A linear slide is slowed by a hydraulic absorber, but its exact end position must come from metal on metal. The absorber has an M10x1 body that stands 10.2 mm out of the face of its holding block. Its 8 mm button must be free to move in front of it. The slide's hardened dog has to come to rest 15 mm from the block's face, 0.8 mm before the absorber bottoms, and is then held there with 120 N. The nearest neighbour is 8 mm from the absorber's axis. The lock nut behind the block takes a 13 mm spanner. It strikes at every stroke; 800 a year are needed.

The end position is the front face of this part, so it must not wear or creep. It is turned from 42CrMo4 and hardened. The standing load is small: 120 N on the 54 mm² of face is 2 MPa.

The absorber's own thread carries the sleeve, so no other fastening is needed. M10x1 runs right through, and 10.2 mm of it is engaged. The remaining 4.8 mm surrounds the button, which passes through the bore. The length of 15 mm reaches from the block to the stop point, so the blow goes straight into the block.

An outside diameter of 14 mm leaves 1 mm to the nearest neighbour. Two flats 13 mm apart, 5 mm long at the block end, take the same spanner as the nut and leave the striking face whole.

The model, in FreeCAD:

```python
"""Stop sleeve."""

import FreeCAD as App
import Part
from FreeCAD import Vector

BOTH = (1, -1)
SLEEVE_L = 15
SLEEVE_D = 14
SLEEVE_CHAMFER = 0.5
SLEEVE_TAP_D = 10  # M10 x 1, through
SLEEVE_FLATS, SLEEVE_FLAT_L = 13, 5


def make_stop_sleeve():
    """Its face takes the dog before the absorber bottoms."""
    part = Part.makeCylinder(SLEEVE_D / 2, SLEEVE_L)
    rims = [e for e in part.Edges if isinstance(e.Curve, Part.Circle)]
    part = part.makeChamfer(SLEEVE_CHAMFER, rims)
    part = part.cut(Part.makeCylinder(SLEEVE_TAP_D / 2, SLEEVE_L))
    for s in BOTH:
        x = min(s * SLEEVE_FLATS / 2, s * SLEEVE_D)
        part = part.cut(Part.makeBox(SLEEVE_D - SLEEVE_FLATS / 2, 2 * SLEEVE_D, SLEEVE_FLAT_L,
                                     Vector(x, -SLEEVE_D, 0)))
    return part


result = make_stop_sleeve()
Part.show(result)
```
